Please design the sound-absorbing lining for a compressed-air muffler. Datum: the muffler's axis, at the inlet end of its tube.

The tube is perforated steel with a bore of 76.8 mm and a length of 146 mm; its holes are 2.2 mm across. Flat cap faces close both ends and can hold the lining endways. Inside, two 4 mm tie rods run the full length, 25 mm off the axis, and their bosses at the inlet end reach out to a radius of 29.5 mm.

Exhaust air enters through a bore of about 250 mm² in sharp pulses, up to 400 a minute. It is cold and can be wet. All of it has to pass through the lining to the holes. Customers will replace the lining when it clogs. Quantity: 5,000 a year, plus spares.

Felt breaks up the pulses while letting air through, and it is cheap enough to throw away when dirty. I cut a flat blank on a steel-rule die and roll it into a sleeve; the tube holds it round, so it needs no seam.

At 3 mm thick its bore is 70.8 mm. That leaves 5.9 mm to the rod bosses, so air can spread round them before it enters the felt. The inner surface is π × 70.8 × 146 = 32,500 mm², about 130 times the inlet bore, and the flow through it is slow.

The full 146 mm length lets the caps trap both ends, so air has no short way round. Wet felt can ice up or clog, which raises back pressure; noise and icing both need a test on a running pump.

The part in build123d (millimetres):

```python
"""Muffler liner."""

from build123d import *

SHELL_R = 39
SHELL_T = 0.6
SHELL_L = 146
LINER_T = 3


def revolved(*points):
    """A round body about Z from its half section; a third number rounds that corner."""
    with BuildPart() as body:
        with BuildSketch(Plane.XZ) as section:
            Polygon(*[p[:2] for p in points], align=None)
            for r, z, radius in [p for p in points if len(p) == 3]:
                fillet(section.vertices().sort_by_distance((r, z, 0))[0], radius)
        revolve(axis=Axis.Z)
    return body.part


bore = 2 * (SHELL_R - SHELL_T - LINER_T)
outside = 2 * (SHELL_R - SHELL_T)
length = SHELL_L

result = revolved((bore / 2, 0), (outside / 2, 0), (outside / 2, length), (bore / 2, length))
```
